- Closes the top of a tilting melting furnace and carries its hung lining: 726 litres of fibre at 300 kg/m³, about 220 kg.
- Datum: x from the rear wall's outer face, y from the end panel's.
- Walls: 1,630 x 2,900 outside, with a level rim 70 wide round them. The end panel and its rim must draw out toward -y.
- Door porch: x 370 to 1260, out to y 3195. Two hoist posts stand on its walls from y 3015.
- Hatch: centre 815, 555; lining opening 440 square, coaming 500 square outside.
- Flue: centre 815, 2735; its castable neck is 356 across, inside a cone of 4 mm sheet, 420 across outside at the foot.
- Studs M6: x 455, 815 and 1175 at y 947.5 and every 345 up to 2327.5; also 455 and 1175 at y 555.
- Thermocouple sockets, pilot 27: (1220, 1017.5) and (410, 877.5).
- Ribs stiffen it on top.
- 20 a year.

Everything on the roof takes its place from this plate, so I cut outline and holes in one laser run from 6 mm S235. It stays flat: a folded edge would trap the end panel's rim.

- **Overhang 48 past the side walls:** the plate lies on their 70 mm rims and leaves 22 mm of them for a fillet weld.
- **Tongue 910 wide:** it covers the porch with 10 mm over each side, and puts plate under the hoist posts.
- **Hatch hole 460 square:** its edge stands 10 mm behind the lining's opening, out of direct radiation, and inside the coaming.
- **Flue hole 360:** 2 mm of play round the castable neck. A ledge 26 wide remains inside the cone's foot to carry the cone's lining.
- **Stud holes 6.6:** 17 of them, so each block hangs from its own nut on the cool side.
- **Socket holes 27.4** locate the sockets for welding.

The part in build123d (millimetres):

```python
"""Roof plate."""

from build123d import *

SIDES = (-1, 1)
SHELL_W = 1630
SHELL_H = 1580
MID_X = SHELL_W / 2
ROOF_T, ROOF_OVER = 6, 48
ROOF_Z = SHELL_H + ROOF_T
HATCH = Vector(MID_X, 555, ROOF_Z)
HATCH_HOLE = 440
CONE = Vector(MID_X, 2735, ROOF_Z)
FLUE_HOLE = 360
FLUE_HEAD_Y = 2500
SOCKET_PILOT_D = 27
PILOT_PLAY = 0.4
MODULE_ROWS = 5
MODULE_L = (FLUE_HEAD_Y - HATCH.Y - HATCH_HOLE / 2) / MODULE_ROWS
MODULE_Y = [HATCH.Y + HATCH_HOLE / 2 + (k + 0.5) * MODULE_L for k in range(MODULE_ROWS)]
ROOF_STUD_HOLE = 6.6
ROOF_STUD_X = 360
REAR_STUDS, CROWN_STUDS, FRONT_STUDS = ([(MID_X + k * ROOF_STUD_X, y) for y in MODULE_Y] for k in (-1, 0, 1))
HATCH_STUDS = [(MID_X + s * ROOF_STUD_X, HATCH.Y) for s in SIDES]
ROOF_STUDS = REAR_STUDS + CROWN_STUDS + FRONT_STUDS + HATCH_STUDS
SHEATH, SHEATH_STUDS = Vector(45, 70, 0), (FRONT_STUDS[0], REAR_STUDS[0])  # from its module's stud, toward the wall
THERMOCOUPLES = [(SHEATH * way + (*at, ROOF_Z), length) for at, way, length in zip(SHEATH_STUDS, (1, -1), (400, 1150))]
PORCH_X = 370
PORCH_Y = 3195
POST_Y = 3015


def rect(u0, v0, u1, v1, mode=Mode.ADD):
    with Locations((u0, v0)):
        Rectangle(u1 - u0, v1 - v0, align=Align.MIN, mode=mode)


def holes(places, d):
    with Locations(*places):
        Circle(d / 2, mode=Mode.SUBTRACT)


with BuildPart() as roof:
    with BuildSketch():
        rect(-ROOF_OVER, -ROOF_OVER, SHELL_W + ROOF_OVER, POST_Y)
        rect(PORCH_X - 10, POST_Y, SHELL_W - PORCH_X + 10, PORCH_Y)
        with Locations((HATCH.X, HATCH.Y)):
            RectangleRounded(HATCH_HOLE + 20, HATCH_HOLE + 20, 10, mode=Mode.SUBTRACT)
        holes([(CONE.X, CONE.Y)], FLUE_HOLE)
        holes([(at.X, at.Y) for at, _ in THERMOCOUPLES], SOCKET_PILOT_D + PILOT_PLAY)
        holes(ROOF_STUDS, ROOF_STUD_HOLE)  # the lining hangs from nuts on the roof
    extrude(amount=ROOF_T)

result = roof.part
```
